In a small centrifuge rotor, a screw clamps the metal hub to the motor shaft. This part passes the clamping force down to the hub sleeve and holds an O-ring against the plastic rotor. Heights start at the sleeve's shoulder.

- Sleeve: shoulder up to Ø16, M12 x 1 external thread up to 13, Ø8 bore.
- Rotor: Ø16 bore round the shoulder; floor at 7. A boss on the floor slopes at 30° from Ø26 to Ø18, up to 9.3.
- O-ring: 21.5 x 2.5 mm, lying on that boss. It must be squeezed 15 to 20% and keep spills out.
- Screw: 16 mm hexagon bearing at 14.5 with 2,500 N; its Ø7.95 pilot, 4.5 mm long, must reach the sleeve's bore.
- The clamping force must not reach the plastic, which swells in an autoclave at 118 °C.
- Keep inside Ø45. 1,000 a year.

The force has to go metal to metal, so a spigot passes through the rotor's bore and seats on the sleeve's shoulder. It is Ø15.5, which leaves 0.25 mm a side to the plastic. The seat is about 50 mm², so 2,500 N gives 50 MPa, easy for aluminium 7075-T6. The part is turned, bored and threaded from below, and anodised.

The thread's ceiling is at 13.3, 0.3 mm over the sleeve's end, so the spigot always seats first. The outer rim hangs at 7.5, half a millimetre over the floor, which leaves room for swelling.

A recess, Ø26 and 2.3 mm deep, holds the O-ring in its corner. Between its ceiling and the sloping boss the cord has about 2.06 mm, a squeeze of 18%. The Ø10 hole clears the screw's pilot and leaves the centring to the sleeve. The outside is Ø28.5, bevelled to Ø21 on top, which still carries the whole hexagon.

CAD program (CadQuery, mm):

```python
"""Hub head. The sleeve's shoulder is at z = 15 here, so every z is 15 mm more than the height in the brief."""

import cadquery as cq

BREAK = 0.3
FLOOR_Z = 22
HUB_SEAT_D = 16
BOSS_D = 26
HEAD_D, HEAD_H, HEAD_TOP_D, HEAD_HOLE = 28.5, 7.5, 21, 10
SLEEVE_TOP = 28
HUB_THREAD = 12
HUB_RELIEF = 2
SHOULDER_Z = 15
RECESS_DEPTH = 2.3
HEAD_GAP = 0.5  # room for body and O-ring to swell in the autoclave
HEAD_TOP = FLOOR_Z + HEAD_H

HEAD_RIM_Z, HEAD_CEILING = FLOOR_Z + HEAD_GAP, SLEEVE_TOP + BREAK
SPIGOT_R, HEAD_RELIEF_R = (HUB_SEAT_D - HEAD_GAP) / 2, HUB_THREAD / 2 + BREAK
HEAD_UNDERSIDE = [
    (SPIGOT_R - BREAK, SHOULDER_Z),
    (SPIGOT_R, SHOULDER_Z + BREAK),
    # recess for the body's boss and the O-ring
    (SPIGOT_R, HEAD_RIM_Z + RECESS_DEPTH),
    (BOSS_D / 2, HEAD_RIM_Z + RECESS_DEPTH),
    (BOSS_D / 2, HEAD_RIM_Z),
    (HEAD_D / 2, HEAD_RIM_Z),
]
HEAD_BEVEL = [(HEAD_D / 2, HEAD_TOP - (HEAD_D - HEAD_TOP_D) / 2), (HEAD_TOP_D / 2, HEAD_TOP)]
HEAD_BORE = [
    (HEAD_HOLE / 2 + BREAK, HEAD_TOP),
    (HEAD_HOLE / 2, HEAD_TOP - BREAK),
    (HEAD_HOLE / 2, HEAD_CEILING),
    (HEAD_RELIEF_R, HEAD_CEILING),
    (HEAD_RELIEF_R, HEAD_CEILING - HUB_RELIEF),
    (HUB_THREAD / 2, HEAD_CEILING - HUB_RELIEF),
    (HUB_THREAD / 2, SHOULDER_Z + BREAK),
    (HEAD_RELIEF_R, SHOULDER_Z),
]

head = (
    cq.Workplane("XZ")
    .polyline([*HEAD_UNDERSIDE, *HEAD_BEVEL, *HEAD_BORE])
    .close()
    .revolve(360, (0, 0, 0), (0, 1, 0))
)

result = head
```
